In the arm of a kit robot a flat strip and an upright strip run side by side, and this corner piece ties them together. Both strips are 8 mm wide and 1.6 mm thick with 3.2 mm holes on their middle lines. Measured from the flat strip's hole at its top face, the upright strip's near face is 5.5 mm to the side and its hole is 16 mm down. Pupils reuse the piece in other models, where a second hole 10 mm nearer the corner is wanted. If the drive stalls while the robot is held, the upright strip pushes sideways with 6.7 N at its hole and adds up to 60 N mm of twist. Needed: 40,000 a year, for indoor use.

A small steel angle, pierced and bent in a progressive die and then nickel-plated, is cheap at 40,000 a year. The steel is 1 mm HC260LA and the piece is 8 mm wide, like the strips.

The 5.5 mm offset sets the bend: half a strip is 4 mm, the inside radius 0.5 mm and the sheet 1 mm. The flat strip's edge just clears the curve, and the foot lies flat on its top.

The long leg is 21 mm, with holes 7 and 17 mm from the outer corner. The lower one takes the upright strip and the other serves other models.

That spare hole is the weak section: (6.7 × 10 + 60) N mm on 0.8 mm³ gives about 160 MPa. The plainer DC01 may begin to yield at 140 MPa, about 20 MPa too little, and a held robot that stalls could leave a slight bend in it. HC260LA yields at 240 MPa or more, 1.5 times the stress, and still takes the 0.5 mm bend. It springs back more than DC01, so the die must overbend it further.

The part in FreeCAD (millimetres):

```python
"""Arm bracket, drawn upside down: in the robot's arm the upright hangs down from the foot."""

import FreeCAD as App
import Part
from FreeCAD import Vector

GRID = 10
MARGIN = 4
BOLT_HOLE = 3.2
SHEET_T, BEND_R, CORNER_R = 1, 0.5, 0.8  # steel HC260LA: DC01 could yield at the spare hole
ANGLE_REACH, ANGLE_DROP = 5.5, 7  # from the arm bracket's outer corner to the first hole of each leg


def span(holes):
    return (holes - 1) * GRID + 2 * MARGIN


def angle_section(width, foot, upright):
    """An angle along X, its outer corner on the X axis: the foot lies along +Y, the upright along +Z."""
    points = [(0, 0), (foot, 0), (foot, SHEET_T), (SHEET_T, SHEET_T), (SHEET_T, upright), (0, upright), (0, 0)]
    section = Part.Face(Part.makePolygon([Vector(-width / 2, y, z) for y, z in points]))
    angle = section.extrude(Vector(width, 0, 0))
    for corner, radius in ((0, BEND_R + SHEET_T), (SHEET_T, BEND_R)):
        bend = [e for e in angle.Edges if e.CenterOfMass.distanceToPoint(Vector(0, corner, corner)) < 1e-4]
        angle = angle.makeFillet(radius, bend)
    corners = [
        e for e in angle.Edges
        if abs(e.CenterOfMass.z - upright) < 1e-4 and abs(abs(e.CenterOfMass.x) - width / 2) < 1e-4
    ]
    return angle.makeFillet(CORNER_R, corners)


ARM_BRACKET = (span(1), ANGLE_REACH + MARGIN, ANGLE_DROP + GRID + MARGIN, [(0, ANGLE_REACH)], [(0, ANGLE_DROP), (0, ANGLE_DROP + GRID)])


def bracket(width, foot, upright, foot_holes, upright_holes):
    angle = angle_section(width, foot, upright)
    for x, y in foot_holes:
        angle = angle.cut(Part.makeCylinder(BOLT_HOLE / 2, 3 * SHEET_T, Vector(x, y, -SHEET_T)))
    for x, z in upright_holes:
        angle = angle.cut(Part.makeCylinder(BOLT_HOLE / 2, 3 * SHEET_T, Vector(x, -SHEET_T, z), Vector(0, 1, 0)))
    return angle


result = bracket(*ARM_BRACKET)
Part.show(result)
```
